The scribing head and microscope of a bench wafer scriber hang forward over the wafer from one upright at the back. Please design that upright.

Heights count from the underside of the base frame, x and y from the upright's vertical axis, with y to the rear.
- Frame: the rear member's back face is at y −30 and 60 mm high. Four M5 bolts come through it at x ±15, heights 15 and 45, and reach 9 mm past the face.
- Head beam: 60 mm wide, on top at height 198. Four M6 screws at x ±15, y ±15 reach up to 16.5 mm down.
- Rear panels: one M5 screw each at x ±30, y 15, height 30.
- Dust filter and cable clips, M4: on the back at x 15, heights 110 and 182; on the left at y 15, height 170; on the right at y 15, height 110.

Load: the microscope, 2.6 kg, taken 309 mm in front of the axis, and the head, 3 kg, taken 172 mm in front.

Dry room, 18 to 28 °C. 40 a year, no tooling.

The weight hangs far forward, so the upright mainly resists tipping: 25.5 N × 309 + 29.4 N × 172 = 12,900 N·mm. A 60 × 60 mm slotted extrusion in 6063-T6, sawn to 198 mm and anodised, does this without tooling.

- **Top:** the section has four Ø5 cores on a 30 mm square, exactly under the head's screws. They are tapped M6, 20 mm deep, for up to 16.5 mm of screw.
- **Foot:** the two front slots lie at x ±15, in line with the frame's bolts, and take their nuts. If the pillar tips about the frame's upper edge, 30 mm in front of the axis, the moment is 25.5 N × 279 + 29.4 N × 142 = 11,300 N·mm. The lower bolts sit 45 mm below that edge and pull with 11,300 / (2 × 45) = 126 N each. That is little for M5.
- **Sides and back:** the remaining slots lie where the panels, filter and clips need their nuts. None of them needs a drilled hole, and the clips can be slid to suit the cables.

Sawing and four tapped holes are all the machining.

CAD program (CadQuery, mm):

```python
"""Pillar."""

import cadquery as cq

FOOT_H = 38.5
FLOOR_T = 1.5
CELL, CORE_D = 30, 5  # 30 series profile
SLOT_W, SLOT_LIP, SLOT_DEPTH = 6.2, 3, 9.7  # slot 6
FRAME_LOW = FOOT_H + FLOOR_T
PILLAR_TOP = 238


def mirrored(half):
    """The whole outline, from its right half."""
    return [*half, *((-u, v) for u, v in reversed(half))]


height = PILLAR_TOP - FRAME_LOW
side = 2 * CELL

slot = (
    cq.Workplane("XY")
    .polyline(mirrored([(4.1, -SLOT_DEPTH), (8.3, -5.5), (8.3, -1.8), (5.5, -1.8), (5.5, -SLOT_LIP), (SLOT_W / 2, -SLOT_LIP), (SLOT_W / 2, 0)]))
    .close()
    .extrude(height)
)

# the hollow between two cells
end = side / 2 - 1.7
hollow = (
    cq.Workplane("XY")
    .polyline(mirrored([(end - 9.2, -9.7), (end - 4.6, -5.1), (end, -5.1), (end, 5.1), (end - 4.6, 5.1), (end - 9.2, 9.7)]))
    .close()
    .extrude(height)
)

corners = (
    cq.Workplane("XY")
    .rarray(side - 6.7, side - 6.7, 2, 2)
    .rect(3.7, 3.7)
    .extrude(height)
    .edges("|Z")
    .fillet(0.8)
)

pillar = (
    cq.Workplane("XY")
    .rect(side, side)
    .extrude(height)
    .edges("|Z")
    .fillet(2)
    .faces(">Z")
    .workplane(origin=(0, 0, 0))
    .rarray(CELL, CELL, 2, 2)
    .cboreHole(CORE_D, 6, 20)
    .cut(corners)
    .cut(hollow)
    .cut(hollow.rotate((0, 0, 0), (0, 0, 1), 90))
)
for turn in (0, 90, 180, 270):
    for x in (-CELL / 2, CELL / 2):
        pillar = pillar.cut(slot.translate((x, side / 2, 0)).rotate((0, 0, 0), (0, 0, 1), turn))

result = pillar
```
